In a welding positioner the work turns on a steel spindle, and the weld current has to leave it without crossing the bearings. This ring turns with the spindle and passes the current to two fixed brushes.

- Current: 200 A DC; speed up to 10 rpm.
- Seat: a plain spindle collar of 60 mm diameter that ends at a shoulder, the datum. The ring is put on from the free end.
- Brushes: copper-graphite, 25 mm in diameter, faces bedded to a 90 mm track, centred 14 mm from the datum.
- The fixed bearing housing begins 39 mm from the datum.
- The ring must neither creep nor lose contact with the spindle.
- Ten a year, in a workshop with metal dust.

All the current crosses two joints, ring to spindle and ring to brush, so conductivity comes first and the ring is solid copper.

The bore is 59.92 mm for a 60 mm collar. That 0.08 mm of interference grips the spindle and makes the electrical contact, with no screw or key to work loose. Warming the ring by 120 °C opens it by 17e-6 x 60 x 120 = 0.12 mm, enough to slide it on.

The ring is 28 mm long and lies against the shoulder. Its middle is then under the brushes, with 1.5 mm to spare on one side and 0.5 mm beside the chamfer on the other, and 11 mm stays free before the housing. Both edges of the end that goes on first have a 1 mm chamfer; the inner one leads the ring onto the collar.

It is turned from hollow bar. Track and bore are cut in one chucking, so the brushes don't ride up and down.

The model, in CadQuery:

```python
"""Slip ring. z is the spindle's axis: the shoulder, the datum, is at z = -51, and the bearing housing lies toward +z."""

import cadquery as cq

SLIP_RING_D, SLIP_RING_Z, SLIP_RING_BORE = 90, (-51, -23), 59.92


def make_slip_ring():
    return (
        cq.Workplane("XY")
        .workplane(offset=SLIP_RING_Z[0])
        .circle(SLIP_RING_D / 2)
        .circle(SLIP_RING_BORE / 2)
        .extrude(SLIP_RING_Z[1] - SLIP_RING_Z[0])
        .faces("<Z")
        .edges()
        .chamfer(1)
    )


result = make_slip_ring()
```
